- Steadies the piston rod of a small air cylinder where it leaves the front cover.
- Rod: 7.96 mm, polished stainless steel, sliding at up to 0.8 m/s over 80 mm.
- Cover: a 12 mm bore in aluminium. The bush has 4 mm of length there, between a step down to 11 mm and the end of an elastic ring.
- A separate ball guide with 0.02 mm of play carries the tool. This bush should take no more of that load than it must, but must keep the rod from rubbing on the aluminium, whose nearest bore is 9.6 mm.
- Lightly greased, -5 to 60 °C.
- 3,000 a year.

Two guides on one slide fight each other unless one gives way. Here the bush does: its bore is 8.2 on a 7.96 rod, and pressing in closes it by a few hundredths, so about 0.2 of play remains. The ball guide, with 0.02, takes up side load first. The rod can still lean only 0.1 or so before it meets plastic, well short of the 9.6 aluminium bore.

Acetal slides on polished steel with little grease and doesn't score it. I turn and ream it from rod: the bore matters most, and a mould for so plain a ring isn't worth its price at 3,000 a year.

The outside is 12.04 for a light press in the 12 bore. Both outer edges have 0.3 chamfers, so it starts straight and can go in either way round. Its 4 mm length fills the room, so the step and the elastic ring hold it even if the press relaxes when warm.

CAD program (build123d, mm):

```python
"""Rod bush."""

from build123d import *

LEAD = 0.3  # lead-ins, on the radius
TIGHT = 0.04  # goes on a bush that is pressed in
ROD_BUSH_D, ROD_BUSH_BORE, ROD_BUSH_L = 12, 8.2, 4
LOW = (Align.CENTER, Align.CENTER, Align.MIN)
d = ROD_BUSH_D + TIGHT
bore = ROD_BUSH_BORE
length = ROD_BUSH_L
edge = LEAD

with BuildPart() as plain:
    Cylinder(d / 2, length, align=LOW)
    if edge:
        chamfer(plain.edges().filter_by(GeomType.CIRCLE), edge)
    Cylinder(bore / 2, length, align=LOW, mode=Mode.SUBTRACT)

result = plain.part
```
